This surface pulls a towed survey vehicle down. At 4 knots in sea water (2.17 kPa dynamic pressure), tilted up to 15° nose down, it should give most of a 220 N downward pull. Design the piece itself for the full 220 N.

Take the datum on the centreline at the tilt axis, x aft and y sideways. Two hinge brackets sit on top and two cleats underneath. M6 bolts join them through the wing at x −27, 15 and 57, y ±90. The tow passes through these joints, up to 600 N a side.

One M6 earthing bolt a side, at x 36, y ±90, and a 40 mm zinc disc on an M6 bolt at x −10, y 0, need bare metal.

The vehicle may be 600 mm wide, and nothing may reach ahead of the hull's nose at x −268. Five a year.

A swept delta keeps lifting well past 15°, so it doesn't stall at its steepest setting. With a 500 mm span, about 400 mm root chord and 50 mm tip chord it has 0.12 m². At a lift coefficient of 0.75 that gives 0.12 × 2,170 × 0.75 = 195 N.

It is a flat 5 mm plate of 6061-T6, milled to outline, so it needs no tooling. Suppose each half's 110 N acted right at the tip, 160 mm outside the bolt row. Through the holes about 276 mm of chord is left, and the stress is 110 × 160 / 1,150 mm³ = 15 MPa.

The edges are rounded at 2 mm on both faces. The apex has a 50 mm radius, which puts it at x −221, and the tips have 30 mm.

All nine holes are 6.6 mm for M6. The plate is painted, with the earthing seats and the zinc's patch masked.

The part in CadQuery (millimetres):

```python
"""Wing. z = 0 is its underside, 18 mm above the tilt axis; the hinge brackets sit on the +z face."""

import cadquery as cq

SIDES = (-1, 1)
CLEAR = {3: 3.4, 4: 4.5, 5: 5.5, 6: 6.6, 8: 9}
WING_T = 5
WING_EDGE = 2
WING_SPAN = 500
WING_APEX, WING_TIP, WING_TRAIL, WING_APEX_R, WING_TIP_R = -265, 130, 180, 50, 30
WING_ANODE_X = -10
WING_BOND_X = 36
WING_BOLT_X = (-27, 15, 57)
WING_BOLT_Y = 90


def wing_blank():
    tip = WING_SPAN / 2
    return (
        cq.Workplane("XY")
        .polyline([(WING_APEX, 0), (WING_TIP, -tip), (WING_TRAIL, -tip), (WING_TRAIL, tip), (WING_TIP, tip)])
        .close()
        .extrude(WING_T)
        .edges("|Z and (not <X)")
        .fillet(WING_TIP_R)
        .edges("<X")
        .fillet(WING_APEX_R)
    )


WING_BOLTS = [(x, s * WING_BOLT_Y) for s in SIDES for x in WING_BOLT_X]
WING_BONDS = [(WING_BOND_X, s * WING_BOLT_Y) for s in SIDES]

wing = (
    wing_blank()
    .faces("|Z")
    .edges()
    .fillet(WING_EDGE)
    .faces(">Z")
    .workplane(origin=(0, 0, 0))
    .pushPoints([*WING_BOLTS, *WING_BONDS, (WING_ANODE_X, 0)])
    .hole(CLEAR[6])
)

result = wing
```
